A toy cat's eye glows as a pink heart, and this piece fills the heart. Datum: centre of the eye's flat seat, x up, z outward, mm.

In front lies an opaque lens, 29 across, glued to the seat. Its domed face stands at z 2.9 at the edge and 4.6 in the middle. From z 1 outward it has a heart-shaped opening; half of the outline runs through (−9.5, 0), (0.5, 10), (7.8, 7.6), (8, 2.4) and (4.6, 0), with corner radii of 1, 6, 3.6 and 4.6. The opening is 0.05 wider all round than this outline at z 1, and widens outward by 0.6° a side. Behind the opening the lens has a round recess, 25.2 across and 1.25 deep. The seat has a 13 mm hole, through which a lamp shines from behind.

The heart should light evenly, end flush with the lens and never come out in a child's hand. Two per cat, 200,000 a year.

Even light and a piece that can't be picked out decide the shape. It is moulded in a diffusing pink grade of polycarbonate, which spreads the light of a single lamp.

A disc 24 mm across and 1.2 thick lies in the lens's recess. It is wider than both the heart and the 13 mm hole, so lens and seat trap it without glue of its own. It leaves 0.6 mm all round for the remains of the gate.

The heart rises from the disc and narrows by 0.6° a side, so it enters the opening freely. Its front follows the same dome as the lens and ends flush.

A solid heart would be 4.6 mm thick in the middle, and would sink and glow unevenly. A smaller heart-shaped hollow, 2.6 mm deep from behind, leaves 2 mm there.

CAD program (build123d, mm):

```python
"""Eye light guide."""

import math
from build123d import *

DRAFT = 0.75
LENS_D = 29
LENS_H = (2.9, 4.6)
HEART = ((-9.5, 0, 1), (0.5, 10, 8), (7.8, 7.6, 4.6), (8, 2.4, 4.6), (4.6, 0))  # half of the lit window
DIFFUSER, HEART_HOLLOW = (24, 1.2), ((-6.8, 0, 1), (1, 7.9, 5), (6.1, 6.4, 3), (6.2, 3.2, 3), (2.8, 0))


def tan(a):
    return math.tan(math.radians(a))


def outline(points, grow=0.0, z=0.0):
    """A closed wire through corners (x, y) or (x, y, radius), grown all round. A radius too large for its edges is reduced to fit: the heart's 8 to 6, its first 4.6 to 3.6."""
    corners = [(Vector(p[0], p[1], z), p[2] if len(p) > 2 else 0) for p in points]
    if sum(a.cross(b).Z for (a, _), (b, _) in zip(corners, corners[1:] + corners[:1])) < 0:
        corners.reverse()
    runs = []
    for (a, before), (b, r), (c, after) in zip(corners[-1:] + corners[:-1], corners, corners[1:] + corners[:1]):
        u, v = (b - a).normalized(), (c - b).normalized()
        m, n, turn = Vector(u.Y, -u.X), Vector(v.Y, -v.X), math.atan2(u.cross(v).Z, u.dot(v))
        reach = min(r * abs(math.tan(turn / 2)), (b - a).length * (0.48 if before else 0.9), (c - b).length * (0.48 if after else 0.9))
        r = reach / math.tan(turn / 2) if reach else 0
        runs.append((b - u * reach + m * grow, b - u * reach - m * r + (m + n).normalized() * (r + grow),
                     b + v * reach + n * grow) if reach else (b + (m + n) * (grow / (1 + m.dot(n))),))
    edges = []
    for this, following in zip(runs, runs[1:] + runs[:1]):
        if len(this) > 1:
            edges.append(Edge.make_three_point_arc(*this))
        edges.append(Edge.make_line(this[-1], following[0]))
    return Wire(edges)


def prism(points, z0, z1, draft=0.0, grow=0.0):
    """The outline at z0, carried to z1; it widens on the way by draft, or narrows if that is negative."""
    if not draft:
        return Solid.extrude(Face(outline(points, grow, z0)), (0, 0, z1 - z0))
    return Solid.make_loft([outline(points, grow, z0), outline(points, grow + abs(z1 - z0) * tan(draft), z1)], ruled=True)


def flipped(points):
    return tuple((p[0], -p[1], *p[2:]) for p in points)


def whole(half):
    """An outline from its half at +y."""
    return (*half, *flipped([p for p in half if p[1]][::-1]))


def turned(profile, at=(0, 0)):
    """A solid of revolution from corners (r, z) or (r, z, radius)."""
    return Pos(*at) * Solid.revolve(Face(Plane.XZ * outline(profile)), 360, Axis.Z)


def cone(at, z0, z1, d, draft=DRAFT):
    """d across at z0, and wider by draft toward z1."""
    return turned(((0, z0), (d / 2, z0), (d / 2 + abs(z1 - z0) * tan(draft), z1), (0, z1)), at)


def ball(r, at=(0, 0, 0)):
    return Pos(*at) * Solid.make_sphere(r)


CUT, KEEP = Mode.SUBTRACT, Mode.INTERSECT


def lens_body():
    edge, crown = LENS_H
    radius = ((LENS_D / 2) ** 2 + (crown - edge) ** 2) / (2 * (crown - edge))
    return cone((0, 0), 0, crown + 1, LENS_D, -1) & (Pos(0, 0, crown - radius) * Rot(0, 90, 0) * ball(radius))


with BuildPart() as diffuser:
    add(prism(whole(HEART), 1, 6, -0.6))
    add(lens_body(), mode=KEEP)
    add(cone((0, 0), DIFFUSER[1], 0, DIFFUSER[0]))
    add(prism(whole(HEART_HOLLOW), 0, 2.6, -2), mode=CUT)

result = diffuser.part
```
